Bare aluminium pistons must not rub on the anodised bore of an air cylinder. A ring on each piston has to carry its side load and slide.

- Bore: 63 mm.
- Piston: 62.5 mm, with a groove 60 mm across at the bottom and 3.15 mm wide.
- Side load: up to about 1 kN at 8 bar.
- Motion: 73,000 strokes of 19 mm, greased for life.
- It is fitted by hand over the piston's edge. A separate O-ring does the sealing, so air may pass.

Two go into each actuator, so 8,000 a year.

Acetal slides well on an anodised bore with little grease, and a plain ring is quick to mould.

The band is 60 mm inside, 62.8 mm outside and 3 mm wide. It stands 0.15 mm proud of the piston all round and clears the bore by 0.1 mm, so the plastic touches before the metal does. The 1 kN side load spreads over about 3 x 62 mm, or some 5 MPa.

A 2 mm gap lets the ring spring open over the piston's edge. It also leaves room for the plastic to grow when warm. The gap would leak, but the O-ring beside it does the sealing. The 0.15 mm of side play in the groove keeps the band from jamming.

The part in build123d (millimetres):

```python
"""Piston band."""

from build123d import *

BORE = 63
BAND_T = 1.4
BAND_ROOM = 1.5
BAND_W = 3


def turned(points, axis=Axis.Z):
    """A solid of revolution from (radius, place along the axis) corners."""
    with BuildPart() as part:
        with BuildSketch(Plane.XZ if axis == Axis.Z else Plane((0, 0, 0), (0, 1, 0), (0, 0, -1))):
            outline(points)
        revolve(axis=axis)
    return part.part


def outline(corners):
    """A face in the open sketch from corners (u, v) or (u, v, radius)."""
    area = sum(a[0] * b[1] - a[1] * b[0] for a, b in zip(corners, [*corners[1:], corners[0]]))
    face = Face(Wire.make_polygon([c[:2] for c in corners][::1 if area > 0 else -1]))
    for u, v, radius in (c for c in corners if len(c) == 3):
        face = face.fillet_2d(radius, [face.vertices().sort_by_distance((u, v, 0))[0]])
    return add(face)


def ring(inside, outside, length):
    return turned([(inside / 2, 0), (outside / 2, 0), (outside / 2, length), (inside / 2, length)])


bore = BORE

with BuildPart() as band:
    add(ring(bore - 2 * BAND_ROOM, bore - 2 * (BAND_ROOM - BAND_T), BAND_W))
    Box(bore, 2, 4 * BAND_W, align=(Align.MIN, Align.CENTER, Align.CENTER), mode=Mode.SUBTRACT)

result = band.part
```
